In a small gripper, this crank takes a hobby servo's torque, swings the right jaw and drives a mirrored idler crank. 10,000 are needed a year. Datum: the servo axis, heights from the base plate's top face.

- Servo: 25-tooth spline, 5.9 mm across, ending 2.6 ± 0.6 mm up; M3 end screw from above; 1.08 N m at stall. The servo sets the crank's height.
- Base: a ring round the axis, 12.8 mm outside, 10 mm bore, 1.4 mm high; the bore continues 1.3 mm below the face.
- Jaw pin: 4.94 mm diameter, 26.9 mm from the axis, 21.4° inward of straight ahead when shut; the crank swings 75.3° outward. Between seat and screw head are 4.7 mm, from 0.1 mm up. Load up to 264 N.
- Idler: axis 30 mm to the left, 3.5 mm thick from 0.7 mm up, module 0.6, 50 teeth to the circle, 20°, flanks 0.5° wider towards the base. At mirrored angles it has a tooth where this crank needs a gap. Tooth load up to 72 N.

Teeth, spline socket and arm in one piece suit zinc die casting at this volume; only the eye is reamed.

The arm is 3.5 mm thick, which leaves 0.6 mm of float each way in the 4.7 mm on the jaw pin and so absorbs the spread in spline height. It is 6.7 mm wide and bent. At the elbow, 264 N on the pin gives about 90 MPa, against a yield near 220.

The socket is 3.7 mm deep and leaves 1.6 mm of metal under the end screw. Part of its depth lies in a 9.85 mm hub that reaches 1.8 mm below the arm and turns in the base's 10 mm bore. A 13.6 mm groove round the hub clears the ring.

Half the rim is toothed, which more than covers 75.3°. The row starts half a pitch from its straight edge. The crank is widest at its top face, opposite to the idler, so the drafted flanks lie flat on each other.

The model, in CadQuery:

```python
"""Driving crank, with the servo axis on Z and straight ahead along +Y.

z = 0 is the arm's underside, 0.7 mm above the base plate's top face.
The crank is drawn turned 5.2 degrees further inward than when shut.
"""

from math import acos, asin, cos, degrees, radians, sin, tan
import cadquery as cq

DRAFT = 1.0  # degrees
FINE_DRAFT = 0.5  # degrees, on cranks, hub and spline
PLATE = 3.2  # base and jaws
LEAD_IN = 0.3  # chamfer of bores and pivots
MODULE = 0.6
TEETH = 50  # on the full circle
PRESSURE_ANGLE = 20
BACKLASH = 0.22  # of the pair, even over the whole face; 0.14 is left after paint
PITCH_R = MODULE * TEETH / 2
TIP_R = PITCH_R + MODULE
ROOT_R = PITCH_R - 1.25 * MODULE
FORM_R = PITCH_R - 0.85 * MODULE  # where the flank meets the round root
WEB_R = ROOT_R - 1.25 * MODULE
SECTOR_ANGLE = 45  # of the straight edge, from the first leg
DISC_D = 16.0
HORN_HOLE_D = 3.2
GEAR_X = PITCH_R
ELBOW = 12.0  # first leg of the arm
ELBOW_ANGLE = 45
FOREARM = 17.0  # second leg
ARM = 3.5
ARM_WIDTH = 6.7
ARM_EDGE = 0.3
ARM_CORNER = 0.4
CRANK_EYE_D = 8.5
BORE_D = 5.0  # reamed H7
SEAT = 0.7  # from the base plate up to the arm, with the spline at its middle height
SERVO_CASE = 7.0  # top of the case above the flanges
SERVO_SPLINE = 13.0  # end of the spline above the flanges
POST = SERVO_CASE + 0.2
HUB_HOLE_D = 10.0  # reamed H7
HUB_PLAY = 0.15  # the hub only centres the servo on the mesh
HUB_D = HUB_HOLE_D - HUB_PLAY
GUIDE = 1.4
GROOVE_D = 13.6  # clears the guide, under the crank
GROOVE = GUIDE  # the guide stays as far from its floor as the crank from the plate
SPLINE_TEETH = 25
SPLINE_D = 6.0  # at the socket's floor, where it is narrowest; 5.96 after paint
SPLINE_ROOT_D = 5.5
SPLINE_LAND = 0.12  # flat of each groove and tooth
SPLINE = 3.7  # depth of the socket
SOCKET_FLOOR = SERVO_SPLINE - (POST + PLATE + SEAT)  # above the crank's underside
HUB = SPLINE - SOCKET_FLOOR
PIN = (-FOREARM * sin(radians(ELBOW_ANGLE)), ELBOW + FOREARM * cos(radians(ELBOW_ANGLE)))


def polar(radius, angle, centre=(0, 0)):
    return centre[0] + radius * cos(radians(angle)), centre[1] + radius * sin(radians(angle))


def bore(d, bottom, top, mouth, centre):
    """A through hole with a chamfer at both mouths."""
    step = (mouth - d) / 2
    return (
        cq.Workplane("XZ", origin=(*centre, 0))
        .polyline([(0, bottom), (mouth / 2, bottom), (d / 2, bottom + step), (d / 2, top - step), (mouth / 2, top), (0, top)])
        .close()
        .revolve(360, (0, 0, 0), (0, 1, 0))
    )


def arm_outline(z, inset):
    """Web, disc and arm at height z, with all walls moved in by the inset.

    Each run is a row of tangent arcs (centre, radius, direction of the outward normal at start and end);
    hollow corners have a negative radius. Straight walls join the runs.
    """
    corner = ARM_CORNER
    half, disc, eye = ARM_WIDTH / 2, DISC_D / 2, CRANK_EYE_D / 2
    inner, outer = half - corner, half + corner
    mitre = tan(radians(ELBOW_ANGLE / 2))
    edge = 90 - SECTOR_ANGLE  # normal of the straight edge
    web_end = degrees(asin(corner / (WEB_R - corner)))
    disc_end = degrees(asin(corner / (disc + corner)))
    arm_root = degrees(acos(outer / (disc + corner)))
    neck = degrees(acos(outer / (eye + corner)))

    low, high = edge - 90 + disc_end, edge + 90 - disc_end
    right, left = ELBOW_ANGLE - neck, ELBOW_ANGLE + 180 + neck
    first, last = edge + 90 + web_end, edge + 270 - web_end
    runs = [
        [
            (polar(disc + corner, low), -corner, edge, low),
            ((0, 0), disc, low, arm_root),
            (polar(disc + corner, arm_root), -corner, arm_root, 0),
        ],
        [((inner, ELBOW + inner * mitre), corner, 0, ELBOW_ANGLE)],
        [
            (polar(eye + corner, right, PIN), -corner, ELBOW_ANGLE, right),
            (PIN, eye, right, left),
            (polar(eye + corner, left, PIN), -corner, left, ELBOW_ANGLE + 180),
        ],
        [((-outer, ELBOW - outer * mitre), -corner, ELBOW_ANGLE + 180, 180)],
        [
            (polar(disc + corner, 180 - arm_root), -corner, 180, 180 - arm_root),
            ((0, 0), disc, 180 - arm_root, high),
            (polar(disc + corner, high), -corner, high, edge),
        ],
        [
            (polar(WEB_R - corner, first), corner, edge, first),
            ((0, 0), WEB_R, first, last),
            (polar(WEB_R - corner, last), corner, last, edge + 360),
        ],
    ]

    outline = cq.Workplane("XY", origin=(0, 0, z))
    for i, run in enumerate(runs):
        centre, radius, start, _ = run[0]
        point = polar(radius - inset, start, centre)
        outline = outline.lineTo(*point) if i else outline.moveTo(*point)
        for centre, radius, start, end in run:
            outline = outline.threePointArc(
                polar(radius - inset, (start + end) / 2, centre), polar(radius - inset, end, centre)
            )
    return outline.close().val()


def gear_outline(first_tooth, z, inset):
    """A whole involute wheel with round roots, at height z; one tooth points along first_tooth (degrees).
    All its walls are moved in by the inset."""
    base_r = PITCH_R * cos(radians(PRESSURE_ANGLE))
    involute = lambda r: degrees(tan(acos(base_r / r)) - acos(base_r / r))
    thinning = BACKLASH / 2 - ARM * tan(radians(FINE_DRAFT)) / cos(radians(PRESSURE_ANGLE))  # the draft gives the rest
    thinning += 2 * inset / cos(radians(PRESSURE_ANGLE))
    half_tooth = lambda r: 90 / TEETH - degrees(thinning / 2 / PITCH_R) + involute(PITCH_R) - involute(r)
    form_r = FORM_R - inset * sin(acos(base_r / FORM_R))
    flank = [form_r, PITCH_R, TIP_R - inset]
    step = 360 / TEETH
    wheel = cq.Workplane("XY", origin=(0, 0, z)).moveTo(*polar(form_r, first_tooth - half_tooth(form_r)))
    for k in range(TEETH):
        at = first_tooth + k * step
        rise = [polar(r, at - half_tooth(r)) for r in flank]
        fall = [polar(r, at + half_tooth(r)) for r in reversed(flank)]
        wheel = (
            wheel.threePointArc(*rise[1:])
            .lineTo(*fall[0])
            .threePointArc(*fall[1:])
            .threePointArc(polar(ROOT_R - inset, at + step / 2), polar(form_r, at + step - half_tooth(form_r)))
        )
    return wheel.close().val()


def widened(points, distance):
    """The corners of an anticlockwise polygon with all its walls moved out."""
    corners = [cq.Vector(*point) for point in points]
    up = cq.Vector(0, 0, 1)
    normals = [(b - a).normalized().cross(up) for a, b in zip([corners[-1], *corners], corners)]
    moved = []
    for corner, before, after in zip(corners, normals, [*normals[1:], normals[0]]):
        point = corner + (before + after) * (distance / (1 + before.dot(after)))
        moved.append((point.x, point.y))
    return moved


lean = tan(radians(FINE_DRAFT))

# Web, disc and arm
web = cq.Solid.makeLoft([arm_outline(0, ARM * lean), arm_outline(ARM, 0)], True)
crank = cq.Workplane(obj=web).faces(">Z").edges().fillet(ARM_EDGE)

# Toothed rim
first_tooth = 90 + SECTOR_ANGLE + 0.5 * 360 / TEETH
wheel = cq.Solid.makeLoft([gear_outline(first_tooth, 0, ARM * lean), gear_outline(first_tooth, ARM, 0)], True)
far_side = (
    cq.Workplane(
        cq.Plane(origin=(0, 0, 0), xDir=(*polar(1, 90 - SECTOR_ANGLE), 0), normal=(*polar(1, -SECTOR_ANGLE), 0))
    )
    .polyline([(-ARM * lean, 0), (2 * GEAR_X, 0), (2 * GEAR_X, ARM), (0, ARM)])
    .close()
    .extrude(2 * GEAR_X, both=True)
)
rim_r = WEB_R - 2 * ARM_CORNER
rim = cq.Workplane(obj=wheel).cut(far_side).cut(cq.Workplane(obj=cq.Solid.makeCone(rim_r + ARM * lean, rim_r, ARM)))
crank = crank.union(rim).cut(bore(BORE_D, 0, ARM, BORE_D + 2 * LEAD_IN, PIN))

# Hub, in a groove that clears the base's guide
end = HUB_D / 2 - (GROOVE + HUB) * lean
hub = (
    cq.Workplane("XZ")
    .polyline([
        (0, -HUB),
        (end - LEAD_IN, -HUB),
        (end + LEAD_IN * lean, -HUB + LEAD_IN),
        (HUB_D / 2, GROOVE),
        (0, GROOVE),
    ])
    .close()
    .revolve(360, (0, 0, 0), (0, 1, 0))
)
groove_start = (HUB_D / 2 - GROOVE * lean, 0)
floor = [(GROOVE_D / 2 - GROOVE * tan(radians(2 * DRAFT)), GROOVE), (HUB_D / 2, GROOVE)]
groove = (
    cq.Sketch()
    .polygon([groove_start, (GROOVE_D / 2, 0), *floor, groove_start])
    .vertices(">Y")
    .fillet(LEAD_IN)
    .reset()
)
crank = crank.union(hub).cut(cq.Workplane("XZ").placeSketch(groove).revolve(360, (0, 0, 0), (0, 1, 0)))

# Socket for a standard servo's 25T spline; it widens from its floor to its mouth
radii = [SPLINE_D / 2, SPLINE_ROOT_D / 2] * SPLINE_TEETH
spline = [
    polar(r, k * 180 / SPLINE_TEETH + side * degrees(SPLINE_LAND / 2 / r))
    for k, r in enumerate(radii)
    for side in (-1, 1)
]
socket = cq.Solid.makeLoft(
    [
        cq.Wire.makePolygon([cq.Vector(x, y, -HUB) for x, y in widened(spline, SPLINE * lean)], close=True),
        cq.Wire.makePolygon([cq.Vector(x, y, SOCKET_FLOOR) for x, y in spline], close=True),
    ],
    True,
)
mouth = cq.Solid.makeCone(SPLINE_D / 2 + LEAD_IN, 0, SPLINE_D / 2 + LEAD_IN, pnt=cq.Vector(0, 0, -HUB))
crank = crank.cut(cq.Workplane(obj=socket)).cut(cq.Workplane(obj=mouth))

# Hole for the servo's M3 horn screw
crank = crank.cut(cq.Workplane("XY").circle(HORN_HOLE_D / 2).extrude(ARM))

result = crank
```
